Each cutting machine has a gas manifold with two oxygen connections, one for the supply hose and one for the hose to the torch. Both use this nipple, so 3,000 are needed a year.

It is brazed upright into the manifold's top face, in a socket 10 mm across and 5 mm deep; a 5 mm gas hole continues below. Its neighbour stands 27 mm away. The hose brings an EN 560 union with a G1/4 right-hand nut, 17 mm across flats. In the tightened joint, the nut's thread runs from 6.5 to 15 mm above the face, and the tail's cone, 45° a side, needs a seat about 10 mm wide at 15 mm. Oxygen is at 8 bar. Someone will trip over the hose: allow for 100 N sideways, 35 mm above the face.

A thread and a cone seat on one axis make this a lathe job. Brass C360 is safe with oxygen, cuts fast and brazes to the manifold.

The spigot is 9.92 mm across and 5 long, so it fills the socket and leaves a narrow gap for the braze. The 13.16 mm body above forms a shoulder, which sits on the face and sets the height.

The weakest place under a tug is the spigot's root, with its 5 mm bore: 100 × 35 / 90 mm³ = 39 MPa, low for this brass.

Above a 2 mm flange and a 3 mm relief, the thread runs from 5 to 15 mm, so the nut never reaches its end before the cone is tight. The bore matches the gas hole below and opens at 45° to just under 10 mm at the top.

The part in CadQuery (millimetres):

```python
"""Oxygen nipple."""

import cadquery as cq

BRAZE_GAP = 0.08
NIPPLE_H = 15
OXYGEN_THREAD = 13.16

NIPPLE_SOCKET = 5


def nipple(thread):
    """An EN 560 hose nipple with its cone seat and Whitworth thread."""
    mouth = thread / 2 - 1.6
    socket = (10 - BRAZE_GAP) / 2
    r = thread / 2
    outside = [
        (socket - 0.4, -NIPPLE_SOCKET),
        (socket, -NIPPLE_SOCKET + 0.4),
        (socket, 0),
        (r - 0.9, 0),
        (r, 0.9),
        (r, 2),
        (r - 1, 2),
        (r - 1, 5),
        (r, 5),
        (r, NIPPLE_H - 0.9),
        (r - 0.9, NIPPLE_H),
    ]
    inside = [(mouth, NIPPLE_H), (2.5, NIPPLE_H - mouth + 2.5), (2.5, -NIPPLE_SOCKET)]
    return (
        cq.Workplane("XZ")
        .polyline([*outside, *inside])
        .close()
        .revolve(360, (0, 0), (0, 1))
    )


result = nipple(OXYGEN_THREAD)
```
